On the roof of a robot's hollow arm stands a gearbox with its motor, 2.4 kg together, driving a toothed belt inside the arm. Design what carries them. Origin is the gearbox axis, y toward the arm's tail. The gearbox has a 60 mm square flange, a 50 mm pilot 7 mm long and four 5.5 mm holes on a 70 mm circle; its shaft points down.

The roof is 80 wide and 6 mm thick, with a 64 x 90 mm window, its corners rounded to a 30 mm radius, for the 61 mm pulley, and M5 threads at x ±29, y −42, 42 and 62. The belt pulls toward −y, 30 mm below the gearbox's face, with up to 1.5 kN. Its tension must be adjustable by 3 mm either way. A valve block begins at y −69. Yearly quantity is 200, in an oily shop.

The gearbox must move along the arm to tighten the belt, so the plate slides on the roof and the gearbox is fixed to the plate. Six slots, each with 6 mm of travel, take the M5 screws. With 3 kN in each and friction of 0.15, they grip with 2.7 kN against the belt's 1.5.

The plate is 76 x 124 mm: 2 mm inside the arm on either side, and 14 mm from the valve block even when pushed forward. At 10 mm thick it takes the whole 7 mm pilot and gives the gearbox's M5 screws two diameters of thread. The belt pulls 20 mm below the plate's underside, and this 30 N m tilt loads the front pair by only about 0.13 kN each.

6061 is milled from plate in two set-ups, with the pilot bored rather than cut to outline so the shaft stands true, and then anodised.

CAD program (CadQuery, mm):

```python
"""Wrist motor plate."""

import math
import cadquery as cq


def pairs(u, *heights):
    return [(side * u, v) for v in heights for side in (-1, 1)]


def polar(radius, *angles):
    return [(radius * math.cos(math.radians(a)), radius * math.sin(math.radians(a))) for a in angles]


def bolt_circle(d, count, start=45):
    return polar(d / 2, *(start + 360 * k / count for k in range(count)))


CLEAR = {3: 3.4, 4: 4.5, 5: 5.5, 6: 6.6, 8: 9, 10: 11}
LEAD_IN = 0.5
WRIST_PILOT = 50
WRIST_GEARBOX_SPOTS = bolt_circle(70, 4)
TENSION_SLOT = 6
ARM_W = 80
WRIST_PLATE_Y = (-52, 72)
WRIST_PLATE_T = 10
WRIST_PLATE_SPOTS = pairs(29, -42, 42, 62)


def plate(width, ys, thickness, radius):
    return (
        cq.Workplane("XY")
        .center(0, sum(ys) / 2)
        .box(width, ys[1] - ys[0], thickness, centered=(True, True, False))
        .edges("|Z")
        .fillet(radius)
    )


result = (
    plate(ARM_W - 4, WRIST_PLATE_Y, WRIST_PLATE_T, 4)
    .faces(">Z")
    .workplane(origin=(0, 0, 0))
    # A bore with a lead-in.
    .cskHole(WRIST_PILOT, WRIST_PILOT + 2 * LEAD_IN, 90)
    .pushPoints(WRIST_GEARBOX_SPOTS)
    .hole(5)
    .pushPoints(WRIST_PLATE_SPOTS)
    .slot2D(TENSION_SLOT + CLEAR[5], CLEAR[5], 90)
    .cutThruAll()
)
```
